This is the operator's face of a pallet cart: the cover on the end plate that carries the buttons. 200 a year. From the midline (x) and the floor (z), in mm:

- Three push buttons, M19 thread, at x 133, 169 and 205, z 87.
- Rocker switch, 20 mm barrel, at (-101, 115), with M3 screws at (-110, 127) and (-92, 103).
- Antenna socket, 6.35 mm thread, at (303, 82). Its elbow whip reaches 98 mm to one side.
- Lasers look out through 46 x 29 at (0, 117). A display with a 48 x 29 bezel sits on the end plate at (0, 48).
- Lifting eyes with 25 mm collars at (±233, 134) must seat on the end plate itself.
- The end plate has M4 threads at x ±122 and ±367, z 146, and M5 threads for two bumpers at x ±130, ±230 and ±330, z 47.
- Behind the switches and the antenna the end plate is open: from x ±82 to ±325, z 70 to 104, and up to z 133 between x ±82 and ±122.

Rubber buffers begin at x ±438. The cover gets wet and knocked.

The end plate behind takes the knocks, except at its openings, so the cover only has to hold light switches and look tidy. At the buttons the sheet spans 34 mm alone. A push of 100 N gives 100 x 34 / 4 = 850 N mm on a section of (36 - 19.2) x 1.9² / 6 = 10.1 mm³, or 84 MPa, and DC01 yields at 140 or more; a hard knock there can still dent it. Flat 1.9 mm DC01 sheet holds the switches and looks tidy: laser cut, with no bends, and powder coated against the wet.

It is 798 mm wide, 39 mm clear of the buffers, and runs from z 17 to 153 with 27 mm cut corners. Two notches in the top edge, 41 mm deep, let the lifting eyes seat on the thick plate; a collar on thin painted sheet would work loose.

The laser opening is 50 x 33 mm, 2 mm larger all round than the window behind it, so the sheet never cuts into the view. The display's opening clears its bezel by 2.5 mm. Button holes are 19.2 mm, the switch's 21 and the antenna's 6.8. At 6.5 mm, 0.08 mm of powder on each wall would leave the antenna 6.34 mm for a 6.35 mm thread; 6.8 mm leaves 6.64. The antenna must be fitted with its whip pointing outward, as its round hole lets it turn either way: there it ends at x 401, 37 mm short of the buffer; turned the other way, its tip would lie over the button at x 205. Four M4 screws hold the sheet, and the six bumper screws pass through 6 mm holes and clamp it as well.

The part in CadQuery (millimetres):

```python
"""Fascia A."""

import cadquery as cq

T2 = 1.9
CLEAR = {3: 3.4, 4: 4.5, 5: 5.5, 6: 6.6, 8: 9, 10: 11}  # ISO 273
FASCIA_X, FASCIA_LOW, FASCIA_TOP, FASCIA_CORNER = 399, 17, 153, 27
FASCIA_NOTCH = (188, 322, 41)  # from, to, depth
FASCIA_SCREWS = [(x, 146) for x in (-367, -122, 122, 367)]
BUMPERS = [(-230, 47), (230, 47)]
BUMPER_PITCH = 100
BUMPER_SCREWS = [(x + k * BUMPER_PITCH, z) for x, z in BUMPERS for k in (-1, 0, 1)]
LASER_AT = (0, 117)
LASER_WINDOW = (46, 29)
DISPLAY_AT = (0, 48)
DISPLAY_WINDOW = (45, 26)
BUTTONS, BUTTON_HOLE = [(133, 87), (169, 87), (205, 87)], 19.2
SWITCH_AT = (-101, 115)
SWITCH_SCREWS = [(-9, 12), (9, -12)]
SWITCH_HOLE = 21
ANTENNA_AT, ANTENNA_HOLE = (303, 82), 6.8  # passes the 6.35 thread once powder coated; the whip must be fitted pointing outward


def both_sides(half):
    """The corners of an outline that is symmetric about u = 0."""
    return [*half, *((-u, v) for u, v in reversed(half))]


def around(centres, offsets):
    return [(u + du, v + dv) for u, v in centres for du, dv in offsets]


def fascia_outline():
    a, b, depth = FASCIA_NOTCH
    c = FASCIA_CORNER
    return both_sides([(FASCIA_X - c, FASCIA_LOW), (FASCIA_X, FASCIA_LOW + c),
                       (FASCIA_X, FASCIA_TOP - c), (FASCIA_X - c, FASCIA_TOP), (b, FASCIA_TOP),
                       (b - depth, FASCIA_TOP - depth), (a + depth, FASCIA_TOP - depth), (a, FASCIA_TOP)])


windows = [(LASER_AT, LASER_WINDOW, 2), (DISPLAY_AT, DISPLAY_WINDOW, 4)]
holes = [(BUTTONS, BUTTON_HOLE), ([SWITCH_AT], SWITCH_HOLE), (around([SWITCH_AT], SWITCH_SCREWS), CLEAR[3]), ([ANTENNA_AT], ANTENNA_HOLE)]

part = cq.Workplane("XY").polyline(fascia_outline()).close().extrude(T2)

for at, (w, h), margin in windows:
    window = (
        cq.Workplane("XY")
        .center(*at)
        .rect(w + 2 * margin, h + 2 * margin)
        .extrude(T2)
        .edges("|Z")
        .fillet(1)
    )
    part = part.cut(window)

for places, d in ((FASCIA_SCREWS, 5), (BUMPER_SCREWS, 6), *holes):
    part = part.faces(">Z").workplane(origin=(0, 0, T2)).pushPoints(places).hole(d)

result = part
```
